- Sits on a robot car's upper deck, round the servo that swings the arm. It must stop four M3 nuts from turning while jack screws are driven through them from below.
- Datum: the servo's shaft axis at the deck's top surface.
- Nuts: 5.5 mm across flats, 2.4 mm high, standing on the deck at 19 mm radius, at 45° to the car's axis and every 90° from there.
- The servo comes up through the deck: case 22.8 × 12.2 mm, its middle 5.3 mm to the rear of the shaft, its top 2 mm above the deck. M2 screws hold its ears, 8.6 mm ahead of the shaft and 19.2 mm behind it.
- Above: a thrust ring, nominally 4.2 mm over the deck, which the jack screws may lower by up to 1.2 mm.
- A neighbouring circuit board comes within 25.5 mm of the axis.
- 2,000 a year, dry indoor use.

Four loose nuts under a turntable can't be reached with a spanner, so a flat plate with hexagonal pockets holds them. Laser cutting makes such pockets directly, and acrylic is strong enough to stop a nut from turning.

The thickness has two limits. It must exceed the nut's 2.4 mm, and the ring may come down to 3.0 mm above the deck. Sheet of 3 mm uses that height and buries the nuts by 0.6 mm. A sheet 5 % too thick costs the ring 0.15 mm of its way down.

The pockets are 5.7 mm across flats, which lets a nut drop in but not turn. At 48 mm diameter the disc keeps 2.1 mm of wall outside each pocket and 1.5 mm to the circuit board.

A 23.2 × 12.6 mm window clears the servo. The two 2.2 mm holes let the servo's own ear screws clamp the disc, so it needs no others.

The part in build123d (millimetres):

```python
"""Lower disc. Screwed to the deck with the base servo; its pockets keep the jack screws' nuts from turning."""

from build123d import *

M2_HOLE = 2.2
SERVO_OFFSET = 5.3
EAR_PITCH = 27.8
SERVO_WINDOW = (23.2, 12.6)
EAR_HOLES = [(-SERVO_OFFSET + way * EAR_PITCH / 2, 0) for way in (1, -1)]
DISC_D = 48
LOWER_DISC_T = 3
JACK_SCREW_R = 19
NUT_POCKET = 5.7
JACK_SCREWS = PolarLocations(JACK_SCREW_R, 4, 45).local_locations


def servo_seat():
    """Window and ear holes for a servo whose shaft is at the origin, its lead toward +x."""
    with BuildSketch() as seat:
        with Locations((-SERVO_OFFSET, 0)):
            RectangleRounded(*SERVO_WINDOW, 0.5)
        with Locations(*EAR_HOLES):
            Circle(M2_HOLE / 2)
    return seat.sketch


seat = servo_seat()
with BuildPart() as disc:
    with BuildSketch():
        Circle(DISC_D / 2)
        add(seat, mode=Mode.SUBTRACT)
        with Locations(*JACK_SCREWS):
            RegularPolygon(NUT_POCKET / 2, 6, major_radius=False, rotation=30, mode=Mode.SUBTRACT)
    extrude(amount=LOWER_DISC_T)

result = disc.part
```
